A CT scanner's rotor, about 320 kg, turns inside a fixed ring that hangs from two pivots. The router takes only 1.25 m in width, so the ring is made as two equal halves, 120 a year. This is one half. Origin: the bore's axis in the pivots' plane; z toward the table.

- Rotor bearing: race out to radius 846, 36 M8 on radius 838 round the ring, seat at z −92, flat. Three Ø8 dowels on the same radius, at ±40° and 140° from mid-arc, centre it.
- Rotor: turns within radius 817, up to z 130.
- Belt rail: radius 652 to 676, seat at z 132, 12 M6 on radius 662 round the ring, true to the bearing.
- Pivot shaft, at mid-arc: Ø150 flange at 844 from the axis, Ø72 pilot, eight M8 on a 126 circle; 2.3 kN. The pilot is open right through: the parked rotor's charging plug, Ø30, reaches out in it to radius 842.
- Covers slip over at radius 850, fixed at z ±85.
- Bore: clear to radius 560.
- Belt and pulley, at radius 748, must be reachable from the table side.
- Clips of the bore's window: 12 M5 screws through the wall, on radius 592 round the ring.
- Rotor lock for service: M10 thread through the wall at radius 782, −70° from mid-arc.
- Earth screw: M5 in the rim's inner face, at mid-arc, z 62.

Rim and wall in one piece, 1.7 m long, point to a sand casting in A356. Both halves come from one pattern.

The section is an L. The rim is 17 to 20 mm thick, just enough for the bearing's M8 threads, and runs from z −92 to 144. Its inner face starts at radius 830, clear of the rotor. A wall 10 mm thick closes the table side from the rim in to radius 575. The bearing's face and the belt rail's seat are routed together, so the belt runs true.

Dowel holes in the joint faces line the halves up. Recesses in the wall and threads in the rim take steel plates and straps across the joint. Two hatches of 100 × 260 mm at ±45° give a hand access to belt and pulley. A flat is cut at 844 mm for the pivot flange, with a bored pilot. Draft of 1.1° lets the rim leave the sand.

The part in FreeCAD (millimetres):

```python
"""Shell half."""

import math
import FreeCAD as App
import Part
from FreeCAD import Vector

THREAD = {3: (0.5, 2.5, 3.4), 4: (0.7, 3.3, 4.5), 5: (0.8, 4.2, 5.5), 6: (1, 5, 6.6), 8: (1.25, 6.8, 9), 10: (1.5, 8.5, 11), 12: (1.75, 10.2, 13.5), 16: (2, 14, 17.5)}
LEAD_IN = 0.5  # chamfer on bores, spigots and shaft ends
STUB_X = 844
STUB_FLANGE = 150
STUB_PCD = 126
STUB_PILOT = 72
RING_EDGE = 30
SKIRT_SCREW_Z = 85
CLIPS = 12
CLIP_SCREW_R = 592
SHELL_R, SHELL_RI, SHELL_BACK, SHELL_FRONT, SHELL_WALL, SHELL_BORE_R, SHELL_DRAFT = 848.5, 830, -92, 144, 10, 575, 1.1
SPLICE, SPLICE_R, SPLICE_SINK, SPLICE_SCREWS = (220, 120, 3), 700, 2, (90, (18, 44))  # dowels, a plate on the wall and a strap in the rim join the halves
STRAP_Z = -40
STRAP_SCREWS = (-3, -1.25, 1.25, 3)
JOINT_DOWEL_ZS = (-70, 90)
HATCH, HATCH_R, HATCH_ANGLE = (100, 260), 745, 45  # with the front cover off, the belt is laid on the pulley and tensioned through these
RACE_SCREW_RS = (806, 838)
RACE_SCREWS = 36
BELT_RAIL_R, BELT_RAIL_W, BELT_RAIL_ZS, BELT_RAIL_SCREWS = 672, 20, (102, 132), 12
RAIL_SEAT_RS = (646, 678)
LOCK_AT, LOCK_ANGLE = (52, 780), -70  # for service, a fully threaded M10 x 60 screw through the shell's wall enters the drive plate and locks the rotor; its head keeps the front cover off
RING_EARTH_Z = 62
UP = Vector(0, 0, 1)
DOWN = Vector(0, 0, -1)
RIGHT = Vector(1, 0, 0)
LEFT = Vector(-1, 0, 0)


def sin(a):
    return math.sin(math.radians(a))


def cos(a):
    return math.cos(math.radians(a))


def tan(a):
    return math.tan(math.radians(a))


def both(v):
    return (-v, v)


def span(size, middle=0):
    return (middle - size / 2, middle + size / 2)


def spread(count, first=0):
    return [first + k * 360 / count for k in range(count)]


def shift(x, y, z):
    return App.Placement(Vector(x, y, z), App.Rotation())


def turn(axis, angle):
    return App.Placement(Vector(0, 0, 0), App.Rotation(axis, angle))


def spot(x, y, z, way=UP):
    return App.Placement(Vector(x, y, z), App.Rotation(UP, way))


def grid(xs, ys, z):
    return [spot(x, y, z) for x in xs for y in ys]


def polar(r, angles, z, way=UP):
    return [spot(r * cos(a), r * sin(a), z, way) for a in angles]


def radial(r, angles, z):
    return [spot(r * cos(a), r * sin(a), z, Vector(cos(a), sin(a), 0)) for a in angles]


def on(frames, places):
    return [f * p for f in frames for p in places]


def raised(places, by):
    return on(places, [shift(0, 0, by)])


def flipped(places):
    return on(places, [turn(RIGHT, 180)])


def copies(shape, places):
    return [shape.transformed(at.toMatrix()) for at in places]


def box(xs, ys, zs, r, places):
    """Blocks between limits, their upright corners rounded by r."""
    block = Part.makeBox(xs[1] - xs[0], ys[1] - ys[0], zs[1] - zs[0], Vector(xs[0], ys[0], zs[0]))
    upright = [e for e in block.Edges if abs(e.tangentAt(e.FirstParameter).z) > 0.5]
    return copies(block.makeFillet(r, upright), places)


def hole(d, depth, places, above=0):
    return copies(Part.makeCylinder(d / 2, depth + above, Vector(0, 0, -depth)), places)


def drilled(d, depth, places):
    """A blind hole with the drill's point."""
    bore = Part.makeCylinder(d / 2, depth, Vector(0, 0, -depth))
    point = Part.makeCone(0, d / 2, 0.3 * d, Vector(0, 0, -depth - 0.3 * d))
    return copies(bore.fuse(point), places)


def seat(d, depth, places):
    """A fitting bore with its lead-in."""
    lead_in = Part.makeCone(d / 2, d / 2 + LEAD_IN, LEAD_IN, Vector(0, 0, -LEAD_IN))
    return hole(d, depth, places) + copies(lead_in, places)


def tapped(m, depth, places, blind=True, above=0):
    tools = hole(m, depth, places, above)
    if blind:
        tools += hole(THREAD[m][1], depth + 3 * THREAD[m][0], places)
    return tools


def cleared(m, depth, places):
    return hole(THREAD[m][2], depth, places)


STUB_HOLES = polar(STUB_PCD / 2, spread(8, 22.5), STUB_X)
OUTER_RACE = polar(RACE_SCREW_RS[1], spread(RACE_SCREWS, 5), SHELL_BACK, DOWN)
OUTER_DOWELS = polar(RACE_SCREW_RS[1], (40, -40, 140), SHELL_BACK, DOWN)
WALL_Z = SHELL_FRONT - SHELL_WALL
BELT_RAIL_HOLES = polar(BELT_RAIL_R - BELT_RAIL_W / 2, spread(BELT_RAIL_SCREWS, 15), BELT_RAIL_ZS[1])
SKIRT_ANGLES = [a + half for half in (0, 180) for a in (-80, -50, -20, 20, 50, 80)]
SEAMS = [turn(UP, a) for a in (90, 270)]
SPLICES = on(SEAMS, [shift(SPLICE_R, 0, SHELL_FRONT - SPLICE_SINK)])
SPLICE_HOLES = grid(both(SPLICE_SCREWS[0]), [s * y for y in SPLICE_SCREWS[1] for s in both(1)], 0)
STRAP_R = round(SHELL_RI - (STRAP_Z - SHELL_BACK) * tan(SHELL_DRAFT))
STRAPS = on(SEAMS, [shift(STRAP_R, 0, STRAP_Z) * turn(Vector(0, 1, 0), -SHELL_DRAFT) * shift(-STRAP_R, 0, 0)])
STRAP_HOLES = flipped(radial(STRAP_R, STRAP_SCREWS, 0))
JOINT_DOWELS = [spot(0, y, z, LEFT) for y in both(RACE_SCREW_RS[1]) for z in JOINT_DOWEL_ZS]
HATCHES = [turn(UP, a) * shift(HATCH_R, 0, SHELL_FRONT) for a in both(HATCH_ANGLE)]
CLIP_TURNS = [turn(UP, a) for a in spread(CLIPS, 15)]
CLIP_HOLE = shift(CLIP_SCREW_R, 0, WALL_Z)
SHELL_EARTH = spot(SHELL_RI - (RING_EARTH_Z - SHELL_BACK) * tan(SHELL_DRAFT), 0, RING_EARTH_Z, Vector(-cos(SHELL_DRAFT), 0, -sin(SHELL_DRAFT)))


def rounded(before, corner, after, r):
    """Start, middle and end of the arc that rounds a corner."""
    u = (before - corner).normalize()
    v = (after - corner).normalize()
    inward = (u + v).normalize()
    half = u.getAngle(v) / 2
    reach = r / math.tan(half)
    return corner + u * reach, corner + inward * (r / math.sin(half) - r), corner + v * reach


def shell_casting():
    """Half of the ring's shell: the rim and the wall on the table's side. Made in halves to fit the router"""
    lean = tan(SHELL_DRAFT)
    outline = [(SHELL_RI, SHELL_BACK), (SHELL_R + SHELL_BACK * lean, SHELL_BACK), (SHELL_R, 0), (SHELL_R - SHELL_FRONT * lean, SHELL_FRONT), (SHELL_BORE_R + 1, SHELL_FRONT), (SHELL_BORE_R, WALL_Z),
               (RAIL_SEAT_RS[0] - 2, WALL_Z), (RAIL_SEAT_RS[0], BELT_RAIL_ZS[1]), (RAIL_SEAT_RS[1], BELT_RAIL_ZS[1]), (RAIL_SEAT_RS[1] + 2, WALL_Z),
               (SHELL_RI - (WALL_Z - SHELL_BACK) * lean, WALL_Z)]
    p = [Vector(0, -r, z) for r, z in outline]
    outer = rounded(p[2], p[3], p[4], RING_EDGE - 4)
    inner = rounded(p[9], p[10], p[0], 10)
    section = Part.Wire([
        Part.makePolygon([inner[2]] + p[0:3] + [outer[0]]),
        Part.Arc(*outer).toShape(),
        Part.makePolygon([outer[2]] + p[4:10] + [inner[0]]),
        Part.Arc(*inner).toShape(),
    ])
    return Part.Face(section).revolve(Vector(0, 0, 0), UP, 180)


def right_half(places):
    return [p for p in places if p.Base.x > 0]


side = turn(Vector(0, 1, 0), 90)
shell = shell_casting()
shell = shell.cut(hole(STUB_FLANGE + 2, 10, [side * shift(0, 0, STUB_X + 10)]))
shell = shell.cut(seat(STUB_PILOT, 24, [side * shift(0, 0, STUB_X)]))
shell = shell.cut(tapped(8, 22, on([side], STUB_HOLES), blind=False))
shell = shell.cut(tapped(8, 18, right_half(OUTER_RACE)))
shell = shell.cut(drilled(8, 14, right_half(OUTER_DOWELS)))
shell = shell.cut(cleared(6, SHELL_FRONT - BELT_RAIL_ZS[1], raised(right_half(BELT_RAIL_HOLES), SHELL_FRONT - BELT_RAIL_ZS[1])))
for z in both(SKIRT_SCREW_Z):
    shell = shell.cut(tapped(4, 12, right_half(radial(SHELL_R - SKIRT_SCREW_Z * tan(SHELL_DRAFT), SKIRT_ANGLES, z)), above=1))
shell = shell.cut(box(span(SPLICE[0] + 2), span(SPLICE[1] + 2), (0, 2 * SPLICE_SINK), 11, SPLICES))
shell = shell.cut(box(span(HATCH[0]), span(HATCH[1]), (-SHELL_WALL, 0), 30, HATCHES))
shell = shell.cut(tapped(10, SHELL_WALL, polar(math.hypot(*LOCK_AT), [LOCK_ANGLE], SHELL_FRONT), blind=False))
shell = shell.cut(tapped(6, SHELL_WALL, right_half(on(SPLICES, SPLICE_HOLES)), blind=False))
shell = shell.cut(tapped(6, 12.5, right_half(on(STRAPS, STRAP_HOLES)), above=1))
shell = shell.cut(drilled(8, 14, JOINT_DOWELS))
shell = shell.cut(tapped(5, 10, [SHELL_EARTH], above=1))
shell = shell.cut(cleared(5, SHELL_WALL, raised(right_half(on(CLIP_TURNS, [CLIP_HOLE])), SHELL_WALL)))

result = shell
Part.show(result)
```
